- Leads air between a radiator core and its round fan.
- Datum: the fan's axis, through the core's middle; depths from the radiator's side plates toward the engine.
- Core: 458 wide, 378 mm high.
- Side plates: eight M6 screws, 239 mm to each side, at heights −163, −74, −3 and +76 mm.
- A 3 mm lug stands on one side plate from 231 mm outward and 144 mm upward.
- Fan: about 328 mm across its tips, between depths 38 and 77 mm. It needs at least 8 mm all round.
- A wire guard surrounds the mouth: from depth 55 mm on, stay within a radius of 181 mm.
- Side plates at up to 95 °C; dust, vibration, no load but air.
- 400 a year.

A rectangle must become a circle within a short depth, in a thin shell that carries nothing. At 400 a year an injection mould would not pay, so I vacuum-form 3 mm PP over one raised tool and trim the crown away to open the mouth. PP lasts to about 100 °C, which leaves only 5 °C at the side plates and must be tested.

The shell starts at 452 × 372 mm, nearly the whole core, and closes in to a mouth at 68 mm depth. There it is about 347 mm wide inside, so the tips have about 10 mm. Outside, its radius stays under 178 mm and clears the guard. The mouth tapers by 3° to leave the tool.

A flat flange, 492 mm wide, takes the eight screws in holes 10 mm wide and 9 mm high. Above 138 mm it narrows to 452 mm, which passes the lug by 5 mm when cold. I do this on both sides and keep the tool symmetrical. Hollows in the shell give room to the screws near its lower corners and at mid-height.

The shroud needs room to grow with heat. PP grows by about 0.15 mm per metre and °C. From 20 to 95 °C that is 2.3 mm more than the radiator at the screws on each side, and up to 1.2 mm in height. Round 6.6 mm holes would give 0.3 mm, and a start 460 mm wide would leave 1 mm at the lug, so the shell would warp, and the fan's gap has only 1.5 mm to spare. So the holes are 9 mm high and reach from 233.5 to 243.5 mm out, which gives the screws 2.5 mm for the growth outward and 1.5 mm up and down. Their corners are rounded by only 2 mm, as the end screws need room both ways at once. They need 18 mm washers, and lock nuts left just snug once the mouth is centred on the fan. The washers reach in to 230 mm from the middle, and the lug to 231 mm. The shell starts at 226 mm, widens nowhere and grows to about 228 mm, so it clears both. The flange also grows 1.9 mm up toward the lug. A step at 142 mm would leave it only 0.1 mm, so it narrows at 138 mm and keeps 4 mm.

CAD program (CadQuery, mm):

```python
"""Shroud."""

import math
import cadquery as cq

HOLE_REACH, HOLE_H, HOLE_R = (233.5, 243.5), 9, 2  # from the middle outward, height, corner: the PP grows past its M6 screws
SIDE_EDGE = 246
SHROUD_T, SHROUD_R, SHROUD_DEPTH, SHROUD_SCREW_Y, SHROUD_SCREW_Z = 3, 178, 68, 239, (-163, -74, -3, 76)
BUFFER = (-255, 160)


def polar(r, angle):
    return r * math.cos(math.radians(angle)), r * math.sin(math.radians(angle))


def rects(w, h, r):
    return cq.Sketch().rect(w, h).vertices().fillet(r)


def strands(wheels, grow=0):
    """The straight runs (start, end) of a belt round wheels [(centre, radius)], listed anticlockwise; one of negative radius presses on its back."""
    rims = [(cq.Vector(*c), r + grow) for c, r in wheels]
    runs = []
    for (a, ra), (b, rb) in zip(rims, rims[1:] + rims[:1]):
        run = b - a
        angle = math.atan2(run.y, run.x) - math.acos((ra - rb) / run.Length)
        out = cq.Vector(*polar(1, math.degrees(angle)))
        runs.append((a + out * ra, b + out * rb))
    return runs


def wrap(workplane, wheels, grow=0):
    """The outline drawn tight round such wheels."""
    straights = strands(wheels, grow)
    first = straights[0][0]
    belt = workplane.moveTo(first.x, first.y)
    for (_, end), (following, _) in zip(straights, straights[1:] + straights[:1]):
        belt = belt.lineTo(end.x, end.y).tangentArcPoint((following.x, following.y), relative=False)
    return belt.close()


def cone(r, start, end, draft, y=0, z=0):
    """A round boss from x = start back to x = end, narrowing by the draft."""
    length = start - end
    return cq.Solid.makeCone(
        r, r - length * math.tan(math.radians(draft)), length, cq.Vector(start, y, z), cq.Vector(-1, 0, 0)
    )


SHROUD_ROWS = [(0, 452, 372, 16), (-16, 450, 370, 22), (-22, 449, 369, 29), (-30, 430, 366, 50), (-52, 350, 350, 174)]  # x, wide, high, corner
SHROUD_SLANTS = [0, 19, 32, 40, 49]  # the wall's mean angle to the axis at each row
SHROUD_HOLES = [(s * sum(HOLE_REACH) / 2, z) for s in (-1, 1) for z in SHROUD_SCREW_Z]
SHROUD_CHEEK = [((0, 216), 10), ((-21, 204), 20), ((-42, 176), 12)]  # raised on both sides: its section, and its slanted ends
SHROUD_CHEEK_ENDS = [((30, -126), 10), ((30, 102), 10), ((-80, 88), 10), ((-80, -112), 10)]


def shroud_form(inset):
    """The shroud's outside, or its inside at a wall's inset; x = 0 on the side plates."""
    high = SHROUD_ROWS[1][2]
    section = [((x, s * y), r) for s in (1, -1) for (x, y), r in SHROUD_CHEEK[::s]]
    ends = wrap(cq.Workplane("XZ", origin=(0, SIDE_EDGE, 0)), SHROUD_CHEEK_ENDS, -inset).extrude(2 * SIDE_EDGE)
    cheeks = (
        wrap(cq.Workplane("XY", origin=(0, 0, -high / 2)), section, -inset)
        .extrude(high)
        .intersect(ends)
        .faces("<Z or >Z")
        .edges()
        .fillet(7 - inset)
        .cut(cq.Workplane("XY").box(30, 2 * SIDE_EDGE, high, centered=(False, True, True)).translate((-8, 0, 0)))
    )

    walls = [polar(1.07 * inset, slant) for slant in SHROUD_SLANTS]
    sections = [
        rects(w - 2 * across, h - 2 * across, r - across).moved(cq.Location(cq.Vector(0, 0, x + along)))
        for (x, w, h, r), (across, along) in zip(SHROUD_ROWS, walls)
    ]
    form = (
        cq.Workplane("YZ")
        .placeSketch(*sections)
        .loft(ruled=True)
        .union(cheeks)
        .union(cone(SHROUD_R - inset, -40, -SHROUD_DEPTH, 3))
    )
    for z in (SHROUD_SCREW_Z[0] + 12, SHROUD_SCREW_Z[2 + 0]):
        for s in (-1, 1):
            form = form.cut(cone(18 + inset, 0, -45, -12, s * (SHROUD_SCREW_Y + 4), z))
    return form


def shroud_flange():
    bottom, top = -SHROUD_ROWS[0][2] / 2, BUFFER[1] - 22  # 6 below the lug, toward which it grows
    side = SHROUD_ROWS[0][1] / 2
    plane = cq.Workplane("YZ", origin=(-SHROUD_T, 0, 0))
    ears = rects(2 * SIDE_EDGE, top - bottom, 6).moved(cq.Location(cq.Vector(0, (top + bottom) / 2, 0)))
    return (
        plane.placeSketch(rects(*SHROUD_ROWS[0][1:]))
        .extrude(SHROUD_T)
        .union(plane.placeSketch(ears).extrude(SHROUD_T))
        .edges("|X")
        .edges(cq.selectors.BoxSelector((-SHROUD_T, -side - 1, top - 1), (0, side + 1, top + 1)))
        .fillet(8)
    )


screw_holes = (
    cq.Workplane("YZ", origin=(-SHROUD_T, 0, 0))
    .pushPoints(SHROUD_HOLES)
    .rect(HOLE_REACH[1] - HOLE_REACH[0], HOLE_H)
    .extrude(SHROUD_T)
    .edges("|X")
    .fillet(HOLE_R)
)

result = shroud_form(0).union(shroud_flange()).cut(shroud_form(SHROUD_T)).cut(screw_holes)
```
